The longest finger of a robot hand needs a soft outside from its middle joint to its tip. Under it are two metal cores and the last joint, which must still bend. Distances are from the middle joint's axis, along the finger.

- First core: 9.6 mm wide, from 4.6 mm behind the axis to 5.2 on the palm side. A notch in its back, 6.5 mm wide and up to 5.3, stays open.
- Tip joint at 24, bending up to 73 degrees toward the palm.
- Tip core: 6.3 mm wide, ending at 46, with a touch sensor 5 x 5 x 0.8 on its palm face, 2.9 mm from the axis line. At 26.3 an eye for the link that bends it stands out to 5.6 mm on the palm side.
- Ears of 4 mm radius turn round the middle joint.
- A hard nail, 11.3 x 12.9 x 0.8 mm, sits on the back at the tip.
- The finger ends at 53.5 and should stay under 18 mm wide.

The pad presses with 40 N. The cover must grip, and hinder the bending as little as possible. 200 a year.

A skin over a bending joint folds on the palm side and stretches on the back, here by about 5 mm on 21. Both take little force where it is thin and free, so I make one sleeve whose middle is free. It is moulded over a core in EPDM of 40 Shore A, which grips and gives.

Only the root band on the first core and the tip on the second are bonded. Between them, up to 30 mm, the skin is 0.8 mm thick and stands clear of the metal. A crease of 2.6 mm radius on the palm side, at 21.5, makes it fold inward just short of the tip joint.

The tip is thick: about 2.9 mm of rubber over the sensor and 7.5 mm beyond the core. The nail has a shaped bed in the back.

The sleeve starts 4.3 mm from the middle joint, which clears the ears by 0.3. It is 15.8 mm wide at the root and 14.5 at the nail.

CAD program (build123d, mm):

```python
"""Long tip cover."""

import functools
import math
from bisect import bisect
from build123d import *

FINGER_PITCH = 21.2
FINGERS = {"index": (-1.5 * FINGER_PITCH, 124, -5, 50), "middle": (-0.5 * FINGER_PITCH, 127, 0, 53.5), "ring": (0.5 * FINGER_PITCH, 127, 0, 50), "little": (1.5 * FINGER_PITCH, 121.5, 5, 40)}
TIP_PIN = (3.7, 2.3)
MIDDLE_L, MIDDLE_W, MIDDLE_GAP = 24, 9.6, 6.5
MIDDLE_BACK = -4.6
MIDDLE_FRONT = 5.2
MIDDLE_NOTCH = 5.3
MIDDLE_END = 2.9
TIP_W = 6.3
TIP_FACE = 2.9
TIP_LONG = 22
TIP_SHORT = 12
TIP_LINK_EYE = 1.9
COVER_START, COVER_SHOULDER, COVER_DOME = 4.3, 8.8, 9.5
COVER_HALF, COVER_BACK, COVER_FRONT = (7.9, 7.25), (-6.3, -5.7), (7, 6.6)  # at the root, at the nail
COVER_FLANK, COVER_CROWN_R, COVER_SLOPE = 1.2, 36, 0.018  # the back is a flat crown between two flanks
COVER_WALL, COVER_FREE = 0.8, ((9, 11.5), 30)  # the free skin over the tip joint: from its root (back, palm side) to its end
COVER_FOLD = (8.3, 21.5, 2.6)  # the crease where it folds inward: y, z, radius
NAIL_W, NAIL_L, NAIL_SUNK, NAIL_T, NAIL_EDGE = 11.6, 13.4, 0.3, 0.8, -1
SENSOR = (5, 5, 0.8)
X = Vector(1, 0, 0)
Y = Vector(0, 1, 0)
ADD, CUT, TRIM = Mode.ADD, Mode.SUBTRACT, Mode.INTERSECT


def outline(*corners):
    """A polygon through (u, v) or (u, v, corner radius)."""
    points, edges, ends = [Vector(*c[:2]) for c in corners], [], []
    for k, corner in enumerate(corners):
        here = points[k]
        back, on = (points[k - 1] - here).normalized(), (points[(k + 1) % len(points)] - here).normalized()
        short = (corner[2] if len(corner) > 2 else 0) / math.tan(math.radians(back.get_angle(on)) / 2)
        ends.append((here + back * short, here + on * short, -back))
    for (a, b, way), (c, _, _) in zip(ends, ends[1:] + ends[:1]):
        if (b - a).length > 1e-6:
            edges.append(Edge.make_tangent_arc(a, way, b))
        if (c - b).length > 1e-6:
            edges.append(Edge.make_line(b, c))
    return Face(Wire(edges))


def symmetric(*half):
    """An outline from the corners of its right half."""
    return outline(*half, *[(-c[0], *c[1:]) for c in reversed(half)])


def panel(u0, u1, v0, v1, r=0):
    return outline((u0, v0, r), (u1, v0, r), (u1, v1, r), (u0, v1, r))


def disc(u, v, r):
    return Face(Wire.make_circle(r, Plane((u, v, 0))))


def along_x(sketch, start, end, mode=ADD):
    """Extrudes a (y, z) sketch."""
    extrude(Plane.YZ.offset(start) * sketch, amount=end - start, dir=X, mode=mode)


def along_y(sketch, start, end, mode=ADD):
    """Extrudes an (x, z) sketch."""
    extrude(Plane.XZ.offset(-start) * sketch, amount=end - start, dir=Y, mode=mode)


def across(sketch, width, mode=ADD):
    """Extrudes a (y, z) sketch to both sides."""
    along_x(sketch, -width / 2, width / 2, mode)


def between(rows, at):
    """The row at that place, on curves that pass through the rows and never overshoot them."""
    k = min(max(bisect([r[0] for r in rows], at) - 1, 0), len(rows) - 2)
    step = rows[k + 1][0] - rows[k][0]
    t = (at - rows[k][0]) / step

    def slope(j, i):
        a, b = ((rows[m + 1][i] - rows[m][i]) / (rows[m + 1][0] - rows[m][0]) for m in (max(j - 1, 0), min(j, len(rows) - 2)))
        return 2 * a * b / (a + b) if a * b > 0 else 0

    return [(1 + 2 * t) * (1 - t) ** 2 * rows[k][i] + t * (1 - t) ** 2 * step * slope(k, i) + t * t * (3 - 2 * t) * rows[k + 1][i] + t * t * (t - 1) * step * slope(k + 1, i) for i in range(1, len(rows[0]))]


def steps(start, end, count):
    return [start + (end - start) * k / count for k in range(count + 1)]


def full_curve(turn, n):
    """A point of the unit section: n = 2 is a circle, 6 nearly a square."""
    c, s = math.cos(turn), math.sin(turn)
    r = (abs(c) ** n + abs(s) ** n) ** (-1 / n)
    return r * c, r * s


def ring_section(plane, half, low, high, n, count=24):
    """A closed section, half wide to each side, from low to high."""
    points = [full_curve(t, n) for t in steps(math.pi / 2, 2.5 * math.pi, count)[:-1]]
    return Wire([Edge.make_spline([plane.from_local_coords((half * c, (low + high) / 2 + (high - low) / 2 * s, 0)) for c, s in points], periodic=True, parameters=list(range(count + 1)))])


def fingertip(start, length, dome, half, back, front, less=0):
    """A fingertip's skin, which tapers from its root to its nail and closes over the last stretch; less shrinks it all round."""
    shoulder = length - dome
    rows = [(start, half[0], back[0], front[0]), (start + 2, half[0], back[0], front[0]), (shoulder - 4, half[1], back[1], front[1]), (shoulder, half[1], back[1], front[1])]
    sections = []
    for z in steps(start, shoulder, max(round((shoulder - start) / 3), 3)):
        w, b, f = between(rows, z)
        sections.append(ring_section(Plane.XY.offset(z), w - less, b + less, f - less, 2.9))
    for turn in steps(0, math.radians(84), 8)[1:]:
        size, rise = full_curve(turn, 2.3)
        sections.append(ring_section(Plane.XY.offset(shoulder + (dome - less) * rise), (half[1] - less) * size, (back[1] + less) * size, (front[1] - less) * size, 2.3 + 0.6 * size**2))
    return Solid.make_loft(sections)


@functools.cache
def cover_skin(length, less=0):
    """All lengths end alike, and so share one nail."""
    start, wide = COVER_START - 1, 2 * COVER_HALF[0]
    with BuildPart() as skin:
        add(fingertip(start, length, COVER_DOME, COVER_HALF, [b - COVER_FLANK for b in COVER_BACK], COVER_FRONT, less))
        crown = disc(0, COVER_BACK[1] + COVER_CROWN_R, COVER_CROWN_R - less) & panel(-wide, wide, -wide, wide)
        extrude(Pos(0, 0, length - NAIL_L) * crown, amount=length, dir=(0, COVER_SLOPE, 1), both=True, mode=TRIM)
    return skin.part


def nail_outline(length, less=0):
    half, root = NAIL_W / 2 - less, length - NAIL_L + less
    return symmetric((half - 2.5, root, 8), (half, root + 1, 1.2), (half, length + 1))


def tip_room(joint, core):
    """Cuts the room for a tip core and its sensor."""
    eye, face = TIP_PIN[0] + TIP_LINK_EYE + 0.2, TIP_FACE + SENSOR[2]
    across(outline((-3, joint), (eye, joint), (eye, joint + 3.6, 1), (face, joint + 6, 1), (face, joint + core, 1), (-3, joint + core, 2)), TIP_W + 0.1, CUT)


@functools.cache
def make_tip_cover(length=FINGERS["index"][3]):
    """One sleeve of 40 Shore A, with a bed for the nail. Only its root band and its tip are bonded. The thin skin between stands clear of the cores, folds at its crease, and takes 0.1 N m to bend fully."""
    half, wide, (roots, end), (y, z, r) = MIDDLE_W / 2, COVER_HALF[0] + 0.3, COVER_FREE, COVER_FOLD
    with BuildPart() as hollow:
        add(cover_skin(length, COVER_WALL))
        across(outline((-wide, roots[0]), (wide, roots[1]), (wide, end), (-wide, min(end, length - NAIL_L - 2.2))), 2 * wide, TRIM)
        across(disc(y, z, r + COVER_WALL), 2 * wide, CUT)
    with BuildPart() as bed:
        along_y(nail_outline(length), 2 * COVER_BACK[0], NAIL_EDGE)
        add(cover_skin(length, NAIL_SUNK + NAIL_T), mode=CUT)
    with BuildPart() as cover:
        add(cover_skin(length))
        add(bed.part, mode=CUT)
        along_y(symmetric((half + 0.4, COVER_START), (wide, COVER_SHOULDER - 2.2, 5), (wide, length + 1)), -wide, wide, TRIM)
        across(outline((0, 0), (wide, 0), (wide, COVER_SHOULDER - 0.4), (0, COVER_START)), 2 * wide, CUT)
        for room in (panel(MIDDLE_BACK, MIDDLE_FRONT, 0, MIDDLE_L - 6), disc(0, MIDDLE_L, MIDDLE_END + 0.3)):
            across(room, MIDDLE_W + 0.1, CUT)
        add(hollow.part, mode=CUT)
        across(disc(y, z, r), 2 * wide, CUT)
        tip_room(MIDDLE_L, TIP_LONG if length - MIDDLE_L > TIP_LONG else TIP_SHORT)
        along_y(panel(-MIDDLE_GAP / 2, MIDDLE_GAP / 2, 0, MIDDLE_NOTCH, 1.5), -wide, 0, CUT)
    return cover.part


result = make_tip_cover(FINGERS['middle'][3])
```
